- Lower end of a sprung strut on a toy crawler. It joins rod and spring to a ball on the axle.
- Datum: the ball's centre, up the strut, in mm.
- Ball: 7 across, on a cross screw, 8.4 wide over its necks of 5.1. It must snap in by hand and swivel as the axle rolls by 17°.
- Rod: steel, 3 across, with a knurled end that reaches down to 9.5 and mustn't pull out.
- Spring: 11.8 outside, 10.4 inside; its lower end sits at 11.5.
- Guide tube above: about 9 across, end face at 28.5 at rest. The foot must stop it after 11 of travel.
- Spring force 1.5 N at rest and 3.4 N fully in, then knocks.
- 240,000 a year; grit and water.

Snapping over a ball calls for a material that stretches and recovers, so the foot is moulded in nylon. The eye is 10 mm across and 4 mm thick. Its lips open to 6.6 mm over the 7 mm ball: enough to hold, little enough for a thumb. Being thin beside an 8.4 mm wide ball, it has room to tilt.

A 13 mm flange at 11.5 mm seats the spring. A pillar about 9 mm thick rises inside the coil and keeps it centred. It ends at 17.5 mm, because 28.5 less 11 of travel is where the tube must stop; tube and pillar then meet face to face, and the spring never closes solid on a knock.

The pillar also gives the rod depth: an 8 mm hole, 2.9 mm across, bites on the knurl. The mould parts through the eye, and a slide forms this hole.

The part in FreeCAD (millimetres):

```python
"""Strut foot. Along z from the lower eye toward the chassis."""

from math import sqrt

import FreeCAD as App
import Part
from FreeCAD import Vector

AXLE_Y, AXLE_Z = 102, 52
BALL_D = 7
EYE_D = 10
EYE_HALF = 2
EYE_LIP = 1.35
FRONT_FOOT = (42, 14, 12.5)
FRONT_TOWER = (35, -53, 123)
STRUT_IN = 11
CAP_D = 13
TUBE_D = 9.5
TUBE_END = 40
ROD_D = 3
ROD_GRIP = 8
FOOT_SEAT = 11.5


def turned(profile, axis="Z"):
    """Revolves points (radius, place along the axis) about the X or Z axis."""
    if axis == "X":
        points = [Vector(a, r, 0) for r, a in profile]
        direction = Vector(1, 0, 0)
    else:
        points = [Vector(r, 0, a) for r, a in profile]
        direction = Vector(0, 0, 1)
    face = Part.Face(Part.makePolygon(points + [points[0]]))
    return face.revolve(Vector(0, 0, 0), direction, 360)


def round_rim(solid, z, radius):
    """Fillets the circular edge at height z."""
    rim = [e for e in solid.Edges if isinstance(e.Curve, Part.Circle) and abs(e.CenterOfMass.z - z) < 1e-3]
    return solid.makeFillet(radius, rim)


FRONT = Vector(0, -AXLE_Y, AXLE_Z)
STRUT_L = (FRONT + Vector(*FRONT_FOOT)).distanceToPoint(Vector(*FRONT_TOWER))
FOOT_TOP = STRUT_L - TUBE_END - STRUT_IN  # from the lower eye


def eye_ring():
    """A ring that snaps over a pivot ball."""
    return turned([
        (0, -EYE_HALF),
        (EYE_D / 2 - 0.4, -EYE_HALF),
        (EYE_D / 2, -1.2),
        (EYE_D / 2 + 0.03, 0),
        (EYE_D / 2, 1.2),
        (EYE_D / 2 - 0.4, EYE_HALF),
        (0, EYE_HALF),
    ], "X")


def eye_seat():
    """The ball's seat in the ring, open at both sides."""
    r = BALL_D / 2 + 0.08
    lip = sqrt(r**2 - EYE_LIP**2)
    start, end = Vector(-EYE_LIP, lip, 0), Vector(EYE_LIP, lip, 0)
    arc = Part.Arc(start, Vector(0, r, 0), end).toShape()
    sides = Part.makePolygon([
        end,
        Vector(EYE_HALF, 4, 0),
        Vector(3, 4, 0),
        Vector(3, 0, 0),
        Vector(-3, 0, 0),
        Vector(-3, 4, 0),
        Vector(-EYE_HALF, 4, 0),
        start,
    ])
    face = Part.Face(Part.Wire([arc] + sides.Edges))
    return face.revolve(Vector(0, 0, 0), Vector(1, 0, 0), 360)


cap = turned([
    (0, 7),
    (3, 7),
    (3.4, FOOT_SEAT - 2.2),
    (CAP_D / 2, FOOT_SEAT - 2),
    (CAP_D / 2, FOOT_SEAT),
    (TUBE_D / 2 - 0.2, FOOT_SEAT),
    (TUBE_D / 2 - 0.4, FOOT_TOP),
    (0, FOOT_TOP),
])
cap = round_rim(cap, FOOT_SEAT - 2, 0.6)
cap = round_rim(cap, FOOT_TOP, 0.5)

neck = Part.makeBox(2 * (EYE_HALF - 0.1), 5.2, 5, Vector(-EYE_HALF + 0.1, -2.6, 2))
neck = neck.makeFillet(1.5, [e for e in neck.Edges if e.BoundBox.ZLength > 4])

foot = cap.fuse([neck, eye_ring()]).removeSplitter()
foot = foot.cut(eye_seat())

# for the rod's knurled end
rod_r = (ROD_D - 0.1) / 2
rod_hole = turned([
    (0, FOOT_TOP),
    (rod_r + 0.3, FOOT_TOP),
    (rod_r, FOOT_TOP - 0.3),
    (rod_r, FOOT_TOP - ROD_GRIP),
    (0, FOOT_TOP - ROD_GRIP),
])
foot = foot.cut(rod_hole)

result = foot.removeSplitter()
Part.show(result)
```
